The inner part of a telescopic digging boom is a welded box, 510 mm high and 2400 mm long, that slides under water on plastic pads; this is its upper wall. Two side walls, 12 mm thick with outer faces 370 mm apart, meet it from below, and the outer boom leaves 430 mm of width inside. Lengths count from the tail edge. A wear pad sits on top at 90 mm, held by four M12 screws at ±40 mm along and ±110 mm across; they reach 12 mm into the wall. At 1330 mm, 78 mm off the middle, a fitter must drop in an upright M16 socket screw with a 24 mm head. Bending peaks at 65 kNm close to that place, when the boom is fully out. Two 25 mm lugs are welded under this wall from 1160 to 1418 mm, with their inner faces 39 mm off the middle on either side. They hold the base of the cylinder that tilts the tool, 140 mm bore at 250 bar, which pushes along the boom on a pin 300 mm above the box's underside. Four boxes are built each year.

Bending puts this wall in plain tension or compression: 65 kNm over 495 mm between the middles of top and floor is 131 kN. The tilt cylinder's lugs bring in up to 385 kN, 292.5 mm above the middle of the floor, and this wall takes 292.5/495 of it, 227 kN. At worst the two add up to 358 kN. The worst section is also where the access hole lies. With a 36 mm hole in 400 × 15 mm, and no help from the side walls, the stress is 66 MPa, under a fifth of the steel's 355 MPa.

Strength therefore does not set the 15 mm. It gives the pad's M12 screws their 12 mm of thread without nuts inside a closed box.

The width of 400 mm leaves a 15 mm lip outside each side wall for a fillet weld, and 15 mm of clearance to the outer boom. The access hole clears the 24 mm screw head by 6 mm all round, but one lug reaches 4 mm under its edge and leaves 2 mm on that side, so the lug's weld must stop at the hole. The hole stays small because the outer boom's pad runs over it at full stretch.

The part is a flat S355 plate, laser-cut, drilled and tapped before welding.

The model, in build123d:

```python
"""Upper wall of the inner boom. The tail edge lies at x = -180, the middle at y = 0 and the underside at z = 0."""

from build123d import *

def grid(xs, ys):
    return [(x, y) for x in xs for y in ys]


def pm(value):
    return -value, value


BOSS_L = 55
CROSS_AT = 16
PAD_SCREWS = grid(pm(40), pm(110))
STICK_TAIL = -180
NOSE_AT = 2220
STICK_HALF = 200
FLANGE_T = 15
TAIL_PAD_AT = STICK_TAIL + 90
TILT_BASE = (1150, 400)
LUG_Y = 39


def shape(*points):
    Polygon(*points, align=None)


def pierce(d, *places):
    with Locations(*places):
        Circle(d / 2, mode=Mode.SUBTRACT)


def oblong(x, y, t, *patterns):
    """A plate from x[0] to x[1] and y[0] to y[1], with patterns of holes: (diameter, places)."""
    with BuildPart() as plate:
        with BuildSketch():
            shape((x[0], y[0]), (x[1], y[0]), (x[1], y[1]), (x[0], y[1]))
            for d, places in patterns:
                pierce(d, *places)
        extrude(amount=t)
    return plate.part


def moved(points, dx, dy):
    return [(x + dx, y + dy) for x, y in points]


TAIL_PAD_SCREWS = moved(PAD_SCREWS, TAIL_PAD_AT, 0)
CROSS_SCREW_HOLE = (TILT_BASE[0], LUG_Y + BOSS_L - CROSS_AT)

result = oblong((STICK_TAIL, NOSE_AT), pm(STICK_HALF), FLANGE_T, (12, TAIL_PAD_SCREWS), (36, [CROSS_SCREW_HOLE]))
```
